At the left front corner of a clean-air cabinet, a post joins the worktop to the hood and is the stop for two hinged clear leaves. The front leans back 8.5° from vertical. Heights are from the bench, widths from mid-width, and depths are square to the front from the leaves' hinge axes. The leaves' edges are 386 mm out, with faces 7 and 12 mm deep. Worktop and hood have their sides 404 mm out, with M5 threads 20.5 mm deep at heights of 31.5 and 527 mm. The worktop's surface is at 40 mm and the hood's underside at 509 mm. A glass pane is bedded against the post's inner side. The post bears about 70 N of hood and leaves, and its top must be adjustable against the closed leaf. One per cabinet, 1,000 a year.

The load is small: 70 N through the upper M5 screw bears on 5 × 1 mm of sheet at the hole's lower edge, which is about 14 MPa. Shape matters more than strength, so 1 mm DC01 is laser-cut, bent three times and powder-coated.

From the side flange the sheet turns into a 17 mm front face, steps back, and ends in a 13 mm lip. The lip's front is 12 mm deep, exactly where the leaf's inner face comes to rest, and it laps the leaf by 11 mm. The step leaves 2 mm beside the leaf's edge. The front face stands 2 mm proud of the leaf, which makes the step deep enough for the bending die.

The side flange runs on past the folded part as two tabs, over the worktop's edge and 33 mm up the hood. The lower hole is round, 5.5 mm. The upper is a slot with 2 mm between centres, running front to back, so the top can be set against the leaf.

The part in FreeCAD (millimetres):

```python
"""Left post. Side 1 is the right post. The leaves lie in its rebate; the side flange runs on as two tabs.

The origin is on the upper hinges' axis at mid-width, 509 mm above the bench; y runs inward, square to the front, and z up its slope.
"""

from math import cos, radians, tan

import FreeCAD as App
import Part
from FreeCAD import Vector

WIDTH, DEPTH, HEIGHT = 810, 580, 681
THIN = 1
EDGE = 0.2  # cut edges that a hand meets are broken with a brush before bending
EDGE_RUN = 15
CLEAR = {2.2: 2.6, 3: 3.4, 4: 4.5, 5: 5.5}
BACK = DEPTH / 2
FOOT_H = 24
TOP_SCREW_Z = FOOT_H + 7.5
HOOD_H, HOOD_D = 172, 505
HOOD_Z = HEIGHT - HOOD_H
FASCIA = BACK - HOOD_D
LEAN = 8.5
AXIS, ACRYLIC = 7, 5
POST_L, POST_SIDE, POST_FACE, POST_LIP, POST_TAB = 471, 27, 17, 13, 33
POST_PROUD = 2  # its face stands this much before the leaves, so that the rebate clears the die
POST_SCREW_Y, POST_SCREW_Z = 20.5, HOOD_Z + 18
POST_SLOT = 2  # the post's top is set against the closed leaf
UP = Vector(0, 0, 1)
RIGHT = Vector(1, 0, 0)
AFT = Vector(0, 1, 0)


def slope_y(inward, z):
    """y of the plane that lies so far behind the hinge axes, at the height z."""
    return FASCIA - AXIS + inward / cos(radians(LEAN)) + (z - HOOD_Z) * tan(radians(LEAN))


AT_FRONT = App.Placement(Vector(0, FASCIA - AXIS, HOOD_Z), App.Rotation(RIGHT, -LEAN))


def folded(points, t, start, end):
    """Sheet bent at right angles: its middle line in x and y, from start to end along z."""
    line = [Vector(x, y, start) for x, y in points]
    legs = [(b - a).normalize() * (t / 2) for a, b in zip(line, line[1:])]
    sides = [way.cross(UP) for way in (legs[0], *[a + b for a, b in zip(legs, legs[1:])], legs[-1])]
    outline = [p + side for p, side in zip(line, sides)] + [p - side for p, side in zip(line, sides)][::-1]
    # inside radius t, outside radius 2 * t
    bends = [2 * t if a.cross(b).z > 0 else t for a, b in zip(legs, legs[1:])]
    radii = [0, *bends, 0, 0, *[3 * t - r for r in reversed(bends)], 0]

    edges = []
    last = outline[0]
    for before, corner, after, r in zip(outline[-1:] + outline[:-1], outline, outline[1:] + outline[:1], radii):
        a = corner + (before - corner).normalize() * r
        b = corner + (after - corner).normalize() * r
        if (a - last).Length > 1e-6:
            edges.append(Part.LineSegment(last, a).toShape())
        if r:
            centre = a + b - corner
            edges.append(Part.Arc(a, centre + (corner - centre).normalize() * r, b).toShape())
        last = b
    edges.append(Part.LineSegment(last, outline[0]).toShape())
    return Part.Face(Part.Wire(edges)).extrude(UP * (end - start))


side = -1
edge = EDGE

outer, step = (WIDTH - THIN) / 2, WIDTH / 2 - POST_FACE + THIN / 2
face, lip = AXIS - POST_PROUD + THIN / 2, AXIS + ACRYLIC + THIN / 2
lip_end = WIDTH / 2 - POST_FACE - POST_LIP
fore, aft, low, high = AXIS - POST_PROUD + 2 * THIN, AXIS + POST_SIDE, FOOT_H, HOOD_Z + POST_TAB
home = AT_FRONT.inverse()

# face, rebate and lip, from the bend of the side flange on
section = [(outer, fore), (outer, face), (step, face), (step, lip), (lip_end, lip)]
post = folded([(side * x, y) for x, y in section], THIN, -POST_L, 0)

# side flange with its two tabs
corners = [
    home.multVec(Vector(side * outer - THIN / 2, slope_y(y, z), z))
    for y, z in ((fore, low), (aft, low), (aft, high), (fore, high))
]
flange = Part.Face(Part.makePolygon(corners + corners[:1])).extrude(RIGHT * THIN)
post = post.fuse(flange)

# screw hole below, slot above
lower, upper = [
    home.multVec(Vector(side * WIDTH / 2, slope_y(POST_SCREW_Y, z), z)) for z in (TOP_SCREW_Z, POST_SCREW_Z)
]
r = CLEAR[5] / 2
hole = Part.makeCylinder(r, 24, lower - RIGHT * 12, RIGHT)

along, across = home.Rotation.multVec(AFT), home.Rotation.multVec(UP) * r
a = upper - RIGHT * (2 * THIN) - along * (POST_SLOT / 2)
b = a + along * POST_SLOT
slot = Part.Wire([
    Part.LineSegment(a - across, b - across).toShape(),
    Part.Arc(b - across, b + along * r, b + across).toShape(),
    Part.LineSegment(b + across, a + across).toShape(),
    Part.Arc(a + across, a - along * r, a - across).toShape(),
])
post = post.cut(hole).cut(Part.Face(slot).extrude(RIGHT * (4 * THIN)))

# long cut edges of the flange and the lip; the other edges as long as the post are bend lines
runs = [
    e for e in post.Edges
    if e.Length > EDGE_RUN and len(e.Vertexes) == 2
    and (abs(e.Length - POST_L) > 0.01 or abs(e.CenterOfMass.x - side * lip_end) < 0.01)
]
result = post.makeChamfer(edge, runs)
Part.show(result)
```
